Please design the upper covering of the left half of a cargo aircraft's centre wing. Datum: x forward from a line 130 mm ahead of the trailing edge, y outboard from the aircraft's middle, z up from the chord plane.

- It covers y 0 to 1,620 and x -130 to 770, and meets the lower covering at nose and tail.
- Outside height: t(1 + 0.18(1 - u⁴)) + (18.7 - t₈)u⁶. Here t is the four-digit half thickness for 130 on a 900 chord, t₈ its value at x 8, and u² runs from 0 at the nose to 1 at x 8. Then straight to the trailing edge.
- Ribs stand at y 1, 200, 650, 1,120 and 1,619. Support strips run along spar faces at x 80 and 454.
- Four M6 cap screws, heads 10 across, must be reached from above at x 363.25 and 444.75, y 1,260 and 1,560.

Air load reaches 2.8 kPa, outdoors. We build 40 a year.

The covering has to hold a smooth profile over ribs up to 499 mm apart, and let a key reach four screws.

I vacuum-form it from polycarbonate, 1.5 mm thick, then trim, drill and paint it. One tool gives the whole curve, and 40 a year wouldn't pay for an injection mould of this size.

There is no control surface on this stretch, so the skin runs in one piece from the nose to the trailing edge, 900 mm. That leaves no spanwise seam on top. At nose and tail it stops 0.09 mm above the chord plane, half a glue line, and butts against the lower covering. The section is constant, so every rib meets the same curve.

The four holes are 14 mm: a 10 mm screw head passes with 2 mm all round. They are the only openings, and all lie between the two outermost ribs. Left open on top of the wing, they would let the rain in. So once the screws are tight, I cover each hole with a 30 mm disc of weatherproof tape, which sticks to 8 mm of skin all round. It peels off for the key, and a fresh disc goes on afterwards.

CAD program (CadQuery, mm):

```python
"""Left centre upper skin."""

import cadquery as cq

BOND = 0.09  # half of a glue line
SKIN = 1.5  # wing and tail shells, and the booms' fairings and saddles
LENGTH = 1620
LEAD, THICK = 770, 130  # leading edge, thickness
CAMBER = 0.18
COVE, COVE_HALF = 8, 18.7  # x and height where the curve ends; from there this skin runs straight to the trailing edge
BOX_X = 404
BOX_SPAR = (100, 100)
BOX_WALL = 3
JOINER = 12
JOINER_PLAY = 0.5
LOCK_SCREWS = (60, 360)
KEY_HOLE = 14
FLAP_CHORD = 130


def foil_half(lead, thick, camber, inset):
    """One side of a four-digit aerofoil (x, height), from the leading edge to the cove."""
    chord = lead + FLAP_CHORD
    last = (lead - COVE) / chord

    def naca(s):
        return 5 * thick * (0.2969 * s ** 0.5 - 0.126 * s - 0.3516 * s ** 2 + 0.2843 * s ** 3 - 0.1015 * s ** 4)

    def point(u):
        return cq.Vector(lead - last * u * u * chord, naca(last * u * u) * (1 + camber * (1 - u ** 4)) + (COVE_HALF - naca(last)) * u ** 6)

    points = [cq.Vector(lead - inset, BOND)]
    for u in (k / 14 for k in range(1, 14)):
        way = (point(u + 1e-4) - point(u - 1e-4)).normalized()
        points.append(point(u) + cq.Vector(-way.y, way.x) * inset)
    return points + [cq.Vector(COVE, COVE_HALF - inset)]


def foil_tangents(points):
    nose = points[1] - points[0]
    return [cq.Vector(0.02 * nose.x, nose.y), points[-1] - points[-2]]


JOINER_X = [BOX_X + side * (BOX_SPAR[0] - 2 * BOX_WALL - JOINER - JOINER_PLAY) / 2 for side in (-1, 1)]
LOCK_Y = [LENGTH - y for y in LOCK_SCREWS]

outer = foil_half(LEAD, THICK, CAMBER, 0)
inner = foil_half(LEAD, THICK, CAMBER, SKIN)
parameters = list(range(len(outer)))

# The section of the skin runs on to the trailing edge
skin = (
    cq.Workplane("XZ", origin=(0, BOND, 0))
    .moveTo(outer[0].x, outer[0].y)
    .spline(outer[1:], tangents=foil_tangents(outer), parameters=parameters, scale=False, includeCurrent=True)
    .lineTo(-FLAP_CHORD, SKIN + BOND)
    .lineTo(-FLAP_CHORD, BOND)
    .lineTo(inner[-1].x, inner[-1].y)
    .spline(
        inner[-2::-1],
        tangents=[t * -1 for t in reversed(foil_tangents(inner))],
        parameters=parameters,
        scale=False,
        includeCurrent=True,
    )
    .close()
    .extrude(-(LENGTH - BOND))
)

# The holes on top are for a key, and are taped over once their screws are tight
key_holes = (
    cq.Workplane("XY", origin=(0, 0, 10))
    .pushPoints([(x, y) for x in JOINER_X for y in LOCK_Y])
    .circle(KEY_HOLE / 2)
    .extrude(90)
)

result = skin.cut(key_holes)
```
